- Draws the tails of three claw fingers back together.
- Datum: the plane of the three tail rivets, 26.5 mm from the axis at 120 degrees. They are 4 mm rivets with 10 mm shoulders and 7 mm heads.
- Finger tails: 4.4 mm thick, rounded 5 mm about a slot, 4.2 mm wide and 8.5 mm long, in which the rivet slides. The slot slants by 45 degrees with the claw open, and the tail then reaches 7.5 mm behind the rivet. The tails tilt by 37 degrees in use.
- It is carried on a 5 mm stem whose M5 thread runs from 29.5 to 6.5 mm behind the datum. An M5 nut (4.7 mm high) and a lock nut (6.2 mm high, 8 mm across flats), each with a washer of 10 x 1 mm, hold it there. About 6 mm of thread must stay free for setting.
- Loads: 240 N pull in all; each rivet takes 80 N forward and up to 80 N outward.
- Wet garden use.
- 50,000 a year.

The thread's length shapes the hub. Nuts and washers take 12.9 mm of the 23 mm, so with 6 mm for setting only about 4 mm may be clamped. The hub is 10 mm high for the arms' sake, and the lock nut therefore sinks into a pocket that leaves a 4 mm floor. The pocket is 13.5 mm wide, which admits a socket spanner.

From the hub three arms run forward and out at 32 degrees to rivets 21 mm ahead of its rear face. Each is a channel, 9.5 mm deep and 9.8 mm wide, that ends in an open fork with a 4.7 mm gap, so the tail can tilt.

It is moulded in PA6-GF30 along the stem's axis, without slides, as the channels open toward the claw. A central sprue fills the arms alike. Stem hole and rivet holes are drilled afterwards.

The part in FreeCAD (millimetres):

```python
"""Spider. Origin at the centre of the hub's rear face, z toward the claw; the brief's datum lies at z = 21."""

from math import cos, radians, sin, tan
import FreeCAD as App
import Part
from FreeCAD import Vector

DRAFT, WALL = 0.6, 3  # of the mouldings
RIVET_HOLE = 4.2
FORK_W = 9.8
LEVER_W = 13.4
FINGERS = 3
FORK_DEPTH = 8.5
FORK_GAP = 4.7  # at the rivets
HUB_D = 18.5
HUB_H = 10
NUT_POCKET, NUT_SEAT, HUB_HOLE = 13.5, 4, 5.2
TAIL_R, TAIL_Z, CRANK_ANGLE, CRANK_DEPTH, SPIDER_ROUND = 26.5, 21, 32, 9.5, 1


def prism(points, along):
    """A polygon, extruded."""
    return Part.Face(Part.makePolygon(points + points[:1])).extrude(along)


def wedge(width, at, draft):
    """A drafted slab across y: so wide at z = at, and wider toward +z for a positive draft."""
    reach = 130
    near, far = (width / 2 + way * reach * tan(radians(draft)) for way in (-1, 1))
    outline = [(-near, at - reach), (near, at - reach), (far, at + reach), (-far, at + reach)]
    return prism([Vector(-reach, y, z) for y, z in outline], Vector(2 * reach, 0, 0))


def tapered_hollow(outline, slab):
    """A core with this side view, as thick as the slab."""
    return prism([Vector(x, -LEVER_W, z) for x, z in outline], Vector(0, 2 * LEVER_W, 0)).common(slab)


def slant(r, z, angle, out, along):
    """A point of an arm that leans out by angle through its rivet at r, z."""
    s, c = sin(radians(angle)), cos(radians(angle))
    return r + out * c + along * s, z - out * s + along * c


def fork_gap(outline, rivet_z):
    """The channel of an arm, open toward the claw."""
    return tapered_hollow(outline, wedge(FORK_GAP, rivet_z, DRAFT))


def crank_point(out, z):
    """The point at height z on a spider arm's line that lies so far out from its rivet."""
    return TAIL_R + out / cos(radians(CRANK_ANGLE)) - (TAIL_Z - z) * tan(radians(CRANK_ANGLE)), z


def spider_gap():
    floor, inner, outer, front = CRANK_DEPTH / 2 - WALL, HUB_D / 2 + 0.5, TAIL_R + CRANK_DEPTH, TAIL_Z + CRANK_DEPTH
    eye = crank_point(floor, TAIL_Z - FORK_DEPTH)
    return fork_gap([(inner, WALL), crank_point(floor, WALL), eye, (outer, eye[1]), (outer, front), (inner - 0.4, front)], TAIL_Z)


def round_corner(shape, corner, radius):
    """Fillet the edge across y at this corner of the side view."""
    point = Vector(corner[0], 0, corner[1])
    edge = min(shape.Edges, key=lambda e: e.CenterOfMass.distanceToPoint(point))
    return shape.makeFillet(radius, [edge])


drilled = True

half, gap, slab = CRANK_DEPTH / 2, spider_gap(), wedge(FORK_W, TAIL_Z, -DRAFT)
back, tip, front = (slant(TAIL_R, TAIL_Z, CRANK_ANGLE, *p) for p in ((half, 0), (0, half), (-half, 0)))
heel, crook = crank_point(half, 0), crank_point(-half, HUB_H)

sides = Part.makePolygon([Vector(x, -FORK_W, z) for x, z in (front, crook, (0, HUB_H), (0, 0), heel, back)])
end = Part.Arc(*(Vector(x, -FORK_W, z) for x, z in (back, tip, front))).toShape()
arm = Part.Face(Part.Wire(sides.Edges + [end])).extrude(Vector(0, 2 * FORK_W, 0))
arm = round_corner(arm, heel, 5)
arm = round_corner(arm, crook, 2)
arm = arm.common(slab)
rims = [e for e in arm.Edges if abs(e.CenterOfMass.y) > 1 and e.CenterOfMass.x > 1]
arm = arm.makeFillet(SPIDER_ROUND, rims).cut(gap)
if drilled:
    arm = arm.cut(Part.makeCylinder(RIVET_HOLE / 2, 2 * FORK_W, Vector(TAIL_R, -FORK_W, TAIL_Z), Vector(0, 1, 0)))

spider = Part.makeCone(HUB_D / 2, HUB_D / 2 - HUB_H * tan(radians(1)), HUB_H)
for i in range(FINGERS):
    spider = spider.fuse(arm.rotated(Vector(0, 0, 0), Vector(0, 0, 1), i * 360 / FINGERS))
pocket_depth = HUB_H - NUT_SEAT
spider = spider.cut(
    Part.makeCone(
        NUT_POCKET / 2,
        NUT_POCKET / 2 - pocket_depth * tan(radians(1)),
        pocket_depth,
        Vector(0, 0, HUB_H),
        Vector(0, 0, -1),
    )
)
if drilled:
    spider = spider.cut(Part.makeCylinder(HUB_HOLE / 2, HUB_H))

result = spider.removeSplitter()
Part.show(result)
```
